Filtered water reaches a pool cleaner's propeller through this part, which also shrouds the propeller and straightens the flow up to the lid's nozzle. From the bay floor it stands on, and centred on the pump's axis: a locating ring 66.7 mm across rises 5 mm, screws for 4 mm threads sit 45 mm to each side, the motor's tower is 59 mm across and ends 12 mm up, the 63 mm propeller sweeps from 71 to 78 mm with its hub ending at 81.5 mm, and the lid's collar, 79.4 mm inside, begins at 106.5 mm. The flow is about 13 m³/h at 2,800 rpm; a child's finger must not get in from the side, and 20,000 are needed yearly.

A propeller works well only in a close, round bore. Mine is 65 mm at the vanes and widens slightly toward the foot, which leaves 1.1 to 1.2 mm round the blades and gives the long core its draft.

Water enters below the propeller through 32 slots, each 26 mm long and about 5 mm high, too low for a child's finger. Above it, fifteen vanes 20 mm tall run from a hexagonal hub to the wall and take the swirl out. Alone, they don't keep a child's finger out from above: at the wall they stand 12 mm apart, which lets a finger up to 9.9 mm thick through, and the blades turn only 11.5 mm below them, within reach through the lid's open nozzle. So each gap has a short vane midway, as thick and as tall as the others, from 18 mm off the axis to the wall, and nothing thicker than 4.9 mm passes.

The foot fits over the floor's ring with about 0.2 mm to spare, and two ears take the screws. The top flange, 78.2 mm across, ends inside the lid's collar, so little water escapes beside the nozzle.

I mould it in PP, which pool water doesn't attack. The mould's halves form the slots from the sides; one core comes from below and one from above for the vanes.

The model, in CadQuery:

```python
"""Outlet tube. The pump's axis is the z axis, and z = 0 lies 140.5 mm below the bay floor on which the foot stands."""

import cadquery as cq

WALL = 2.5
DRAFT = 1
FINE = 0.6  # draft of deep faces and of seats
CLEAR = 4.4
BAY_HIGH = 140.5
TUBE_R, TUBE_TOP, VANES, TUBE_SCREW_X = 32.5, 250, 15, 45

VANE_Z = TUBE_TOP - 20

foot = BAY_HIGH
vane_plane = cq.Workplane("XY", origin=(0, 0, VANE_Z))
vane_end = TUBE_R + 1.5
vanes = (
    vane_plane.polarArray((5 + vane_end) / 2, 0, 360, VANES)
    .rect(vane_end - 5, 1.6)
    .extrude(TUBE_TOP - VANE_Z, taper=FINE)
)
# one midway in each gap keeps a child's finger off the propeller
short_vanes = (
    vane_plane.polarArray((18 + vane_end) / 2, 180 / VANES, 360, VANES)
    .rect(vane_end - 18, 1.6)
    .extrude(TUBE_TOP - VANE_Z, taper=FINE)
)
hub = vane_plane.polygon(6, 2 * 6.8).extrude(TUBE_TOP - VANE_Z, taper=FINE)

# ears for its screws
ear = (
    cq.Workplane("XY", origin=(0, 0, foot))
    .polyline([(TUBE_R + 2.5, -7), (TUBE_SCREW_X + 5, -5), (TUBE_SCREW_X + 5, 5), (TUBE_R + 2.5, 7)])
    .close()
    .extrude(WALL)
    .edges(">X and |Z")
    .fillet(4)
)

tube = (
    cq.Workplane("XZ")
    .polyline([
        (TUBE_R + 1.4, foot),
        (TUBE_R + 7.5, foot),
        (TUBE_R + 7.5, foot + 2.4),
        (TUBE_R + 3.4, foot + 2.6),
        (TUBE_R + 2.5, TUBE_TOP - 2.7),
        (TUBE_R + 6.6, TUBE_TOP - 2.4),
        (TUBE_R + 6.6, TUBE_TOP),
        (TUBE_R + 0.25, TUBE_TOP),
        (TUBE_R, VANE_Z),
        (TUBE_R + 1, foot + 0.5),
    ])
    .close()
    .revolve(360, (0, 0, 0), (0, 1, 0))
    .union(ear)
    .union(ear.mirror("YZ"))
    .union(hub)
    .union(vanes)
    .union(short_vanes)
)

# hexagonal recess in the hub, open at the top, and the screw holes
recess = (
    cq.Workplane(cq.Plane(origin=(0, 0, TUBE_TOP + 1), xDir=(1, 0, 0), normal=(0, 0, -1)))
    .polygon(6, 2 * 4.8)
    .extrude(TUBE_TOP - VANE_Z - 1, taper=FINE)
)
hub_hole = cq.Workplane("XY", origin=(0, 0, VANE_Z - 1)).circle(3 / 2).extrude(4)
ear_holes = (
    cq.Workplane("XY", origin=(0, 0, foot - 1))
    .pushPoints([(TUBE_SCREW_X, 0), (-TUBE_SCREW_X, 0)])
    .circle(CLEAR / 2)
    .extrude(5)
)
tube = tube.cut(recess).cut(hub_hole).cut(ear_holes)

# the filtered water enters here, by slots too low for a child's finger
slot_rows = cq.Sketch().rarray(30, 7.3, 2, 8).rect(26, 5.2).reset().vertices().fillet(2)
slots = (
    cq.Workplane("YZ", origin=(-40, 0, 148.5 + 7.3 * 3.5))
    .placeSketch(slot_rows)
    .extrude(30, taper=DRAFT)
)
tube = tube.cut(slots).cut(slots.mirror("YZ"))

result = tube
```
